Join a mower's plastic blade disc to its motor shaft so that it runs true at 3,100 rpm and comes off for service. Heights count upward from the blades, in mm.

The shaft points down. It is 8 across with a flat, 7 over the flat, and ends at 7.3 with an M4 thread in its end. At 18 it steps up to a thicker diameter, a good face to seat on. The disc is 3 thick, its top face at 12, with a 14.2 centre hole and three 4.4 holes on radius 13 for M4 x 8 screws from below. A fixed guard lies above 20, and four of its screw heads hang down to 17 outside radius 20.5.

Peak torque is 0.3 N m; three blades pull outward with 18 N each. Wet grass all season. Quantity: 20,000 a year.

Running true is the main demand, so the hub is turned from 6061-T6 bar, which also stands wet grass. The hole that centres it on the shaft is broached, so the pilot and both seats are finished on the lathe last, on a mandrel in that hole.

A 38 mm flange from 12 to 18 mm gives the disc a wide flat seat, and a 14 mm pilot below it centres the disc's hole. The flange stays 1.5 mm inside the guard's screw heads and 2 mm under the guard. Its 6 mm thickness gives the M4 screws 5 mm of thread.

The hole is broached to the shaft's flat with 0.04 mm of play. At 0.3 N m the flat takes about 170 N on half its width, 2.6 x 11 mm, or 6 MPa.

The top face seats on the shaft's step. The lower end, at 7 mm, stands 0.3 mm past the shaft, so a washer and screw in the shaft's end clamp the hub and not the shaft.

The part in CadQuery (millimetres):

```python
"""Disc hub."""

from math import cos, radians, sin
import cadquery as cq

BLADE_ANGLES = (0, 120, 240)
DISC_TOP = 12
HUB_D, HUB_TOP, HUB_PILOT_D, HUB_FOOT, HUB_SCREW_R = 38, 18, 14, 7, 13
SHAFT_D = 8
SHAFT_FLAT = 7


def polar(r, angle):
    return r * cos(radians(angle)), r * sin(radians(angle))


HUB_SCREWS = [polar(HUB_SCREW_R, a + 60) for a in BLADE_ANGLES]


def d_shaft(d, z0, z1):
    """The blade motor's shaft where it has its flat, or the hole for it."""
    flat = SHAFT_FLAT - SHAFT_D / 2 + (d - SHAFT_D) / 2
    beyond = cq.Workplane("XY", origin=(flat, 0, z0)).box(d, 2 * d, z1 - z0, centered=(False, True, False))
    return cq.Workplane("XY", origin=(0, 0, z0)).circle(d / 2).extrude(z1 - z0).cut(beyond)


hub = (
    cq.Workplane("XZ")
    .polyline([
        (0, HUB_FOOT),
        (HUB_PILOT_D / 2 - 0.5, HUB_FOOT),
        (HUB_PILOT_D / 2, HUB_FOOT + 0.5),
        (HUB_PILOT_D / 2, DISC_TOP),
        (HUB_D / 2 - 0.5, DISC_TOP),
        (HUB_D / 2, DISC_TOP + 0.5),
        (HUB_D / 2, HUB_TOP),
        (0, HUB_TOP),
    ])
    .close()
    .revolve(360, (0, 0, 0), (0, 1, 0))
    .cut(d_shaft(SHAFT_D + 0.04, HUB_FOOT, HUB_TOP))
    .faces(">Z")
    .workplane(origin=(0, 0, HUB_TOP))
    .pushPoints(HUB_SCREWS)
    .hole(4)
)

result = hub
```
